- Job: close the gap under a pool cleaning robot behind its suction inlet, so that the pump draws from the front, where the brush loosens the dirt.
- Datum: the pool floor, z = 0. The robot's floor panel is 2.5 mm thick, from z = 15 to 17.5.
- A slot of 280.4 x 2.4 mm runs through the panel, across the robot.
- Above the panel, a basket leaves 4.5 mm of height, and a rib stands 6 mm behind the slot's centre.
- It must give way to pebbles and drain covers from either direction, and spring back.
- It goes in from inside the robot, by hand and without tools, and must not drop out when it drags.
- Chlorinated water, sand.
- 20,000 a year.

The section is the same over the whole length, so I extrude it in TPE and saw it to 280 mm. No mould is needed.

The lip hangs to 3.5 mm above the pool floor. That shuts most of the 15 mm gap and still passes small grit. It tapers from 2.4 mm to 1.2 mm at its tip, so the tip bends first when it meets a pebble.

A head 8 mm wide and 2 mm high rests on the panel, inside the 4.5 mm under the basket. Below the panel, barbs spread the section to 3.8 mm, against a slot of 2.4. Their flanks slope downward, so the strip pushes in from above, and their flat tops catch under the panel with 0.1 mm of play. Head and barbs together hold it both ways without a screw.

The model, in CadQuery:

```python
"""Baffle. z = 0 is the top of the robot's floor panel, 17.5 mm above the pool floor."""

import cadquery as cq

WALL = 2.5
BARB = 0.7
BAFFLE_L = 280
BAFFLE_T = 2.4


def symmetric(right_half):
    return [*right_half, *[(-x, y) for x, y in right_half[::-1]]]


BAFFLE = symmetric([(0.6, -14), (BAFFLE_T / 2, -5), (BAFFLE_T / 2 + BARB, -WALL - 0.1), (BAFFLE_T / 2, -WALL - 0.1), (BAFFLE_T / 2, 0), (4, 0), (4, 2)])  # barbed under the floor

# hangs behind the inlet
baffle = cq.Workplane("YZ").polyline(BAFFLE).close().extrude(BAFFLE_L / 2, both=True)

result = baffle
```
